Two 6.5 mm leads leave a motor forwards along its top, and this hood has to guide them out, clamp them and close the opening.

Datum: the flat seat on the motor, y running rearwards from the hood's front edge. M3 threads lie at x ±18.5, y 15.5 mm. The leads' cores rise through an opening 14 mm wide, y 24 to 36 mm. The jackets begin at y 23 mm and run forward at x ±4 mm, 6 mm up. Between the screws they rest on a fixed saddle, 20 x 8 mm and 3.5 mm high.

At the front a slit rubber grommet closes round them. Its neck is 19 mm wide at the seat, 17 mm at the top and 10.5 mm high. Its 2.5 mm flange behind the neck must be held in place.

Nothing may stand over 15.8 mm above the seat or reach beyond y 44 mm. Dry, 80 °C, 20,000 a year.

A pull on the leads must end here and not at their plugs. Two jaws, 1.6 mm thick, hang from the roof on either side of the saddle's middle. Their hollows sit 0.8 mm lower than the jackets, so tightening the two screws squeezes the leads onto the saddle.

The hood is moulded in PA6-GF30 with 2 mm walls. It is 38 mm long, which covers the opening, and 13.5 mm high, which clears leads and grommet. It narrows from 29 mm at the foot to 23 mm at the top.

The front wall leans back by 1 mm over its height. The tool's core can therefore shut off the grommet's window against it, without a slide. Ribs on the side walls stand just behind the grommet's flange and trap it against the front wall.

The screws pass through 2.5 mm lugs outside the hood, level with the jaws, so the clamping force acts where it is needed.

The model, in FreeCAD:

```python
"""Cable outlet."""

import math
import FreeCAD as App
import Part
from FreeCAD import Vector

LONG_DRAFT = 1
COVER_FLANGE_T = 2.5
OUTLET_W, OUTLET_TOP_W, OUTLET_H, OUTLET_LEAN = 29, 23, 13.5, 1
OUTLET_L, OUTLET_WALL, OUTLET_LUG, OUTLET_LUG_D = 38, 2, (18.5, 15.5), 9
WINDOW_W, WINDOW_TOP_W, WINDOW_H = 19, 17, 10.5
GROMMET_FLANGE_T = 2.5
GROMMET_RIB = (2.5, 1.2)
JAW_W, JAW_T, JAW_PITCH, JAW_BITE = 22.6, 1.6, 5.2, 0.8  # two jaws in the outlet clamp the jackets on a saddle
CABLE_D, CABLE_X, CABLE_H = 6.5, 4, 6
M3_CLEAR = 3.4


def row(count, pitch, middle=0):
    return [middle + (k - (count - 1) / 2) * pitch for k in range(count)]


def outline(points):
    """A closed wire through the points."""
    return Part.makePolygon(points + points[:1])


def rectangle(x0, x1, y0, y1, z):
    return outline([Vector(x0, y0, z), Vector(x1, y0, z), Vector(x1, y1, z), Vector(x0, y1, z)])


def prism(length, width, y, start, end, angle=0):
    """A bar along x from one height to another; its long sides narrow on their way by the draft angle."""
    w0 = width / 2
    w1 = w0 - abs(end - start) * math.tan(math.radians(angle))
    x = -length / 2
    profile = outline([Vector(x, y - w0, start), Vector(x, y + w0, start), Vector(x, y + w1, end), Vector(x, y - w1, end)])
    return Part.Face(profile).extrude(Vector(length, 0, 0))


OUTLET_SCREWS = [(side * OUTLET_LUG[0], OUTLET_LUG[1]) for side in (-1, 1)]


def hood(inset):
    """The outlet's outer shape, or with an inset its room."""
    sections = []
    for z in (0, OUTLET_H - inset):
        f = z / OUTLET_H
        x = (OUTLET_W + f * (OUTLET_TOP_W - OUTLET_W)) / 2 - inset
        y = f * OUTLET_LEAN + inset
        sections.append(rectangle(-x, x, y, OUTLET_L - y, z))
    solid = Part.makeLoft(sections, True, True)
    return solid.makeFillet(0.5 if inset else 1, [e for e in solid.Edges if e.CenterOfMass.z > 1])


def outlet_window(y0, y1):
    profile = outline([
        Vector(-WINDOW_W / 2, y0, 0),
        Vector(WINDOW_W / 2, y0, 0),
        Vector(WINDOW_TOP_W / 2, y0, WINDOW_H),
        Vector(-WINDOW_TOP_W / 2, y0, WINDOW_H),
    ])
    window = Part.Face(profile).extrude(Vector(0, y1 - y0, 0))
    corners = [e for e in window.Edges if e.CenterOfMass.z > WINDOW_H - 0.01 and abs(e.CenterOfMass.x) > 1]
    return window.makeFillet(2, corners)


GROMMET_NECK = OUTLET_WALL + OUTLET_LEAN
GROMMET_BACK = GROMMET_NECK + GROMMET_FLANGE_T


def jackets(y0, y1, rise=0, d=CABLE_D):
    return [Part.makeCylinder(d / 2, y1 - y0, Vector(x, y0, CABLE_H + rise), Vector(0, 1, 0)) for x in (-CABLE_X, CABLE_X)]


reach, thick = GROMMET_RIB

lugs = [prism(2 * OUTLET_LUG[0], OUTLET_LUG_D, OUTLET_LUG[1], 0, COVER_FLANGE_T, LONG_DRAFT)]
lug_top_r = OUTLET_LUG_D / 2 - COVER_FLANGE_T * math.tan(math.radians(LONG_DRAFT))
for side, (x, y) in zip((-1, 1), OUTLET_SCREWS):
    end = Part.makeCone(OUTLET_LUG_D / 2, lug_top_r, COVER_FLANGE_T, Vector(x, y, 0), Vector(0, 0, 1), 180)
    end.rotate(Vector(x, y, 0), Vector(0, 0, 1), -90 * side)
    lugs.append(end)
lug = lugs[0].multiFuse(lugs[1:]).removeSplitter()

outlet = hood(0).fuse(lug).removeSplitter()
outlet = outlet.cut(hood(OUTLET_WALL))
outlet = outlet.cut(outlet_window(-1, GROMMET_NECK))

inside = []
for side in (-1, 1):  # ribs behind the grommet
    x0, x1, top = OUTLET_W / 2 - OUTLET_WALL, OUTLET_TOP_W / 2 - OUTLET_WALL + 0.5, OUTLET_H - OUTLET_WALL
    sections = []
    for z, inner, outer, more in ((0, x0 - reach, x0 + 1, 0), (top + 0.5, x1 - reach + 0.8, x1 + 0.5, 0.12)):
        low, high = sorted((side * inner, side * outer))
        y = GROMMET_BACK + 0.15
        sections.append(rectangle(low, high, y - more, y + thick + more, z))
    inside.append(Part.makeLoft(sections, True, True))
for y in row(2, JAW_PITCH, OUTLET_LUG[1]):
    jaw = prism(JAW_W, JAW_T, y, OUTLET_H - OUTLET_WALL + 0.5, CABLE_H, LONG_DRAFT)
    for jacket in jackets(y - JAW_T, y + JAW_T, -JAW_BITE):
        jaw = jaw.cut(jacket)
    inside.append(jaw)
for shape in inside:
    outlet = outlet.fuse(shape).removeSplitter()

for x, y in OUTLET_SCREWS:
    outlet = outlet.cut(Part.makeCylinder(M3_CLEAR / 2, COVER_FLANGE_T, Vector(x, y, 0)))

result = outlet.removeSplitter()
Part.show(result)
```
